This is the lid and load surface of a small round robot shown at fairs. People look down through it at the electronics, and students stand experiments of up to 1 kg at its centre. It rests on four columns, 10 mm across, whose ends carry M4 threads. Measured from the robot's centre, with x along the axle, they stand at (±122, ±53). Sensors and a switch below reach 148 mm from the centre and should lie under its edge. The whole robot must turn inside a 360 mm circle. It is used indoors, on dry floors, and is often lifted off for access. One is needed a year.

Looking down through the lid rules out metal and wood, so I use clear cast acrylic. A plain disc of 300 mm covers the sensors and switch by 2 mm and stays well inside the circle.

The load sets the thickness. Over the 244 mm between column pairs, 9.81 N at the centre bends a 6 mm disc by about 0.18 mm and stresses it to 598 / 1800 = 0.33 MPa. A 3 mm disc would sag about 1.5 mm, which looks poor under an experiment.

A router cuts the outline and four 4.5 mm holes in one clamping. The holes leave 0.25 mm all round the M4 screws, so the disc drops on without forcing. There are no other openings: the surface stays free for the load. The rim has a 0.5 mm chamfer because hands lift it there.

The part in CadQuery (millimetres):

```python
"""Top deck."""

import cadquery as cq

DECK_D, DECK_T, DECK_CHAMFER = 300, 6, 0.5
COLUMNS = [(sx * 122, sy * 53) for sx in (1, -1) for sy in (-1, 1)]
M4_CLEAR = 4.5

result = (
    cq.Workplane("XY")
    .circle(DECK_D / 2)
    .extrude(DECK_T)
    .edges("%CIRCLE")
    .chamfer(DECK_CHAMFER)
    .cut(cq.Workplane("XY").pushPoints(COLUMNS).circle(M4_CLEAR / 2).extrude(DECK_T))
)
```
